This piece holds two M8 x 1 inductive limit switches, 30 mm long with 2 mm range on all metals, beside the lifting screw of a machine table. Measured from the drive plate's top face and the screw's axis, the nut's bronze flange is 66 mm across and 12 mm thick, and its upper face travels from 56 to 306 mm; each switch must respond just before its end. The plate is 12 mm thick with a 6.6 mm hole 48 mm from the axis, the table's underside comes down to 348 mm, and the workshop needs 200 pieces a year.

One upright bar with both switches needs a single fixing and keeps their spacing exact. I saw it from 16 mm square aluminium, 314 mm long, which stays 34 mm below the lowered table. An M6 thread in its foot takes one screw through the plate.

The bar's inner face stands 40 mm from the screw's axis and the flange's edge 33 mm, so 7 mm stays free. The switches project 6 mm and leave a 1 mm gap, half their range.

The cross holes lie at 44 and 304.5 mm. The flange's lower edge reaches the first switch about 4 mm before the bottom, and its upper edge the second 5.5 mm before the top. Tapping the bar M8 x 1 lets each switch be screwed to its gap and held by one lock nut.

CAD program (OpenSCAD, mm):

```openscad
// Table sensor bar, from the middle of its foot: z = 0 is the drive plate's top face, and the lifting screw's axis lies at x = -48.

$fn = 96;

PITCH = 1;  // M6, ISO 261 coarse
NUT_TOP = 56;
NUT_FLANGE = 12;
SENSOR_BAR = 16;
SENSOR_D = 8;
// the edges of the nut's flange trip the switches just before the stops
LIMIT_LOW = NUT_TOP - NUT_FLANGE;
LIMIT_HIGH = NUT_TOP - 1.5;
TABLE_LIFT = 250;
eps = 0.01;

// A block that stands on the origin.
module slab(length, width, height) {
    translate([-length / 2, -width / 2, 0])
        cube([length, width, height]);
}

// A hole that goes up from z = 0.
module bore(d, depth) {
    translate([0, 0, -eps])
        cylinder(d = d, h = depth + eps);
}

// A tapped hole, drilled three pitches deeper.
module blind_thread(d, pitch, depth) {
    bore(d, depth);
    bore(d - pitch, depth + 3 * pitch);
}

travel = TABLE_LIFT;

difference() {
    slab(SENSOR_BAR, SENSOR_BAR, NUT_TOP + travel + 8);
    blind_thread(6, PITCH, 15);
    for (z = [LIMIT_LOW, LIMIT_HIGH + travel])
        translate([0, 0, z])
            rotate([0, 90, 0])
                cylinder(d = SENSOR_D, h = SENSOR_BAR + 2 * eps, center = true);
}
```
